Design the duct round a 78 mm propeller that drives water both ways at up to 3,600 rpm in an underwater thruster. Four mounting bars, 90 degrees apart, seat on it with hollow faces of 44 mm radius; each is held by two M3 screws, 9.5 and 34 mm from the duct's outlet end, which reach 4.5 mm below the seat, and the blade tips sweep the band between the screws. Up to 60 N of thrust passes through the duct from three bars to the fourth, which is fixed to the vehicle, and a 10 N m knock on the thruster can pull one screw with about 400 N. It lives in salt water and is rinsed afterwards; 1,000 are made a year.

The bars fix the outside at 88 mm. I bore it to 80 mm, which leaves 1 mm round the blade tips and a 4 mm wall. That wall gives each M3 screw eight pitches of thread, which 400 N shears at only 400 / (π × 3 × 4 / 2) = 21 MPa, so no bosses are needed. The screw tips stand 0.5 mm into the bore, but ahead of and behind the blades.

Water enters from either end, so both ends are alike: a 4 mm radius from the bore runs into a 1 mm radius at the outside. At 42 mm long, the duct covers both rows of screws and keeps a plain cylinder under them.

It is turned from 6061-T6 tube, which wastes little metal, drilled and tapped in an indexing jig, and anodised against the sea.

The part in build123d (millimetres):

```python
"""Nozzle."""

import math
from collections import namedtuple
from build123d import *

Thread = namedtuple("Thread", "d pitch")
nozzle_d, nozzle_bore, nozzle_l = 88, 80, 42
lip_r, bell_r = 1, 4
nozzle_thread = Thread(3, 0.5)
screw_xs = (9.5, 34)
bar_count = 4
bar_angles = [45 + k * 360 / bar_count for k in range(bar_count)]
bar_t = 6.5
P = namedtuple("P", "x d chamfer arc", defaults=(0, 0))


def chamfered(corners):
    """The outline with each chamfer as two plain corners."""
    out = []
    for k, p in enumerate(corners):
        if not p.chamfer:
            out.append(p)
            continue
        for q in (corners[k - 1], corners[(k + 1) % len(corners)]):
            share = p.chamfer / math.hypot(q.x - p.x, (q.d - p.d) / 2)
            out.append(P(p.x + share * (q.x - p.x), p.d + share * (q.d - p.d)))
    return out


def half_section(corners, datum=0, plane=Plane.XY):
    """The sketch of a turned piece, with the station `datum` at its origin."""
    points = chamfered(corners)
    with BuildSketch(plane) as sketch:
        with BuildLine():
            for a, b in zip(points, points[1:] + points[:1]):
                ends = (a.x - datum, a.d / 2), (b.x - datum, b.d / 2)
                if b.arc:
                    RadiusArc(*ends, b.arc if b.x > a.x else -b.arc)
                else:
                    Line(*ends)
        make_face()
    return sketch.sketch


def radial(angle, x, r):
    """A place at radius r from the axis, its z pointing outward."""
    return Rot(angle, 0, 0) * Pos(x, 0, r)


lip_centre_r, bell_centre_r = nozzle_d / 2 - lip_r, nozzle_bore / 2 + bell_r
lip_slope = math.asin((bell_centre_r - lip_centre_r) / (bell_r - lip_r))
bell_l = lip_r + (bell_r - lip_r) * math.cos(lip_slope)
lip_join_x, lip_join_d = lip_r * (1 - math.cos(lip_slope)), 2 * (lip_centre_r - lip_r * math.sin(lip_slope))
NOZZLE = [
    P(0, 2 * lip_centre_r, arc=-lip_r), P(lip_r, nozzle_d, arc=lip_r), P(nozzle_l - lip_r, nozzle_d),
    P(nozzle_l, 2 * lip_centre_r, arc=lip_r), P(nozzle_l - lip_join_x, lip_join_d, arc=-lip_r),
    P(nozzle_l - bell_l, nozzle_bore, arc=-bell_r), P(bell_l, nozzle_bore), P(lip_join_x, lip_join_d, arc=-bell_r),
]

with BuildPart() as nozzle:
    revolve(half_section(NOZZLE), Axis.X)
    with Locations(*[radial(a, x, nozzle_d / 2) for a in bar_angles for x in screw_xs]):
        Hole(nozzle_thread.d / 2, bar_t)

result = nozzle.part
```
